Two battery packs of 4 kg stand in a row on a robot's flat shelf and are lifted out daily. Design the walls that keep them in place at knocks of 3 g; two robots are built a year. Measure from the shelf's top and the row's middle. Over their locating ribs the packs measure 469.4 × 115.4 mm together, and they are 111 mm high. The shelf has M4 threads at 0 and 190 mm to front and rear, 75 mm to each side. Hull walls stand 92 mm to each side. Leads leave rearward, 123 mm up, in a band 73 mm wide. A hold-down clip with an M4 thumb screw sits 129 mm up on one wall, 113 mm ahead of the middle, and another on the opposite wall, 90 mm behind it.

I split the walls into two identical halves, each with one long wall and one end wall. Turned half round, the second closes the ring, so one drawing and one set of bends serve both.

Lengthwise, both packs push on one end wall with 2 × 4 × 9.81 × 3 = 235 N. It hangs on one bend, 135 mm high. In 2 mm 5052-H32 that sees 235 × 58 / 90 = 151 MPa, under the yield of about 190. The long wall's top turns out 13 mm, which stiffens it. The foot turns out 24 mm and carries three 4.5 mm screw holes, so the packs' floor stays clear. All bends have a 2 mm inner radius, which this alloy takes.

The inside measures 470 × 116 mm, 0.3 mm a side over the ribs. The end wall has an 80 × 16 mm slot for the leads. Each half has clinch-nut holes at both 90 and 113 mm, and uses one. The front slot is spare too, which is the price of equal halves.

The part in FreeCAD (millimetres):

```python
"""Tray half."""

import math
import FreeCAD as App
import Part
from FreeCAD import Vector

CLEAR = {3: 3.4, 4: 4.5, 5: 5.5, 6: 6.6, 8: 9, 10: 11, 12: 12.2}
CLINCH_HOLE = 5.4
CROSS_T = 12
DECK_TOP = 307 + CROSS_T / 2
TRAY_X, TRAY_D, TRAY_TOP, TRAY_T, TRAY_R, TRAY_RIM, TRAY_FOOT = (316, 790), 60, 460, 2, 2, 13, 24
TRAY_L = TRAY_X[1] - TRAY_X[0]
TRAY_SCREWS, TRAY_SCREW_D, LEAD_Z, LEAD_SLOT = (-190, 0, 190), 75, 436, (80, 16)
PACK_SIZE = (228, 110, 108)
PACK_WALL = 3
PACK_TOP = DECK_TOP + PACK_SIZE[2] + PACK_WALL
CLIP_X = (113, 90)
CLIP_SCREW = 18


def prism(face, z0, z1):
    return face.translated(Vector(0, 0, z0)).extrude(Vector(0, 0, z1 - z0))


def outline(corners):
    """A face through corners (x, y) or (x, y, radius)."""
    ends = []
    for before, corner, after in zip([corners[-1], *corners], corners, [*corners[1:], corners[0]]):
        at = Vector(*corner[:2])
        radius = corner[2] if len(corner) > 2 else 0
        if not radius:
            ends.append((at,))
            continue
        u = (Vector(*before[:2]) - at).normalize()
        v = (Vector(*after[:2]) - at).normalize()
        half = u.getAngle(v) / 2
        reach = radius / math.tan(half)
        middle = (u + v).normalize() * (radius / math.sin(half) - radius)
        ends.append((at + u * reach, at + middle, at + v * reach))
    edges = []
    for here, there in zip(ends, [*ends[1:], ends[0]]):
        if len(here) == 3:
            edges.append(Part.Arc(*here).toShape())
        if (here[-1] - there[0]).Length > 1e-6:
            edges.append(Part.LineSegment(here[-1], there[0]).toShape())
    return Part.Face(Part.Wire(edges))


def strip(line, thickness, radius):
    """Section of bent sheet that lies to the left of a line of corners."""
    ways = [(Vector(*b) - Vector(*a)).normalize() for a, b in zip(line, line[1:])]
    near, far = [], []
    for point, u, v in zip(line, [ways[0], *ways], [*ways, ways[-1]]):
        across = Vector(-u.y - v.y, u.x + v.x, 0) * (thickness / (1 + u.dot(v)))
        bend = round(u.cross(v).z, 6)
        near.append((*point, 0 if not bend else radius + thickness * (bend > 0)))
        far.append((point[0] + across.x, point[1] + across.y, 0 if not bend else radius + thickness * (bend < 0)))
    return outline(near + far[::-1])


def lead_slot(x, z):
    """Upright face of the slot, long way along y."""
    r = LEAD_SLOT[1] / 2
    y = LEAD_SLOT[0] / 2 - r
    return Part.Face(Part.Wire([
        Part.LineSegment(Vector(x, -y, z - r), Vector(x, y, z - r)).toShape(),
        Part.Arc(Vector(x, y, z - r), Vector(x, y + r, z), Vector(x, y, z + r)).toShape(),
        Part.LineSegment(Vector(x, y, z + r), Vector(x, -y, z + r)).toShape(),
        Part.Arc(Vector(x, -y, z + r), Vector(x, -y - r, z), Vector(x, -y, z - r)).toShape(),
    ]))


def make_tray_half():
    """One long wall and one end wall; the origin lies on the shelf under the tray's middle."""
    high, end, short = TRAY_TOP - DECK_TOP, TRAY_L / 2, TRAY_T + TRAY_R + 2
    # x, y, z of the section become y, z, x of the tray
    upright = App.Placement(Vector(0, 0, 0), App.Rotation(Vector(1, 1, 1), 120))
    long_wall = prism(strip([(-TRAY_D - TRAY_RIM, high - TRAY_T), (-TRAY_D, high - TRAY_T), (-TRAY_D, TRAY_T), (-TRAY_D - TRAY_FOOT, TRAY_T)], TRAY_T, TRAY_R), -end, end - short)
    long_wall = long_wall.transformed(upright.toMatrix())
    end_wall = prism(strip([(end - short - 1, -TRAY_D), (end, -TRAY_D), (end, TRAY_D - TRAY_T - 0.5)], TRAY_T, TRAY_R), short, high - short)
    half = long_wall.fuse(end_wall).removeSplitter()

    cuts = [Part.makeCylinder(CLEAR[4] / 2, TRAY_T + 2, Vector(x, -TRAY_SCREW_D, -1)) for x in TRAY_SCREWS]
    cuts.append(lead_slot(end - TRAY_T - 1, LEAD_Z - DECK_TOP).extrude(Vector(TRAY_T + 2, 0, 0)))
    for x in CLIP_X:
        cuts.append(Part.makeCylinder(CLINCH_HOLE / 2, TRAY_T + 2, Vector(x, -TRAY_D - 1, PACK_TOP + CLIP_SCREW - DECK_TOP), Vector(0, 1, 0)))
    return half.cut(cuts).removeSplitter()


result = make_tray_half()
Part.show(result)
```
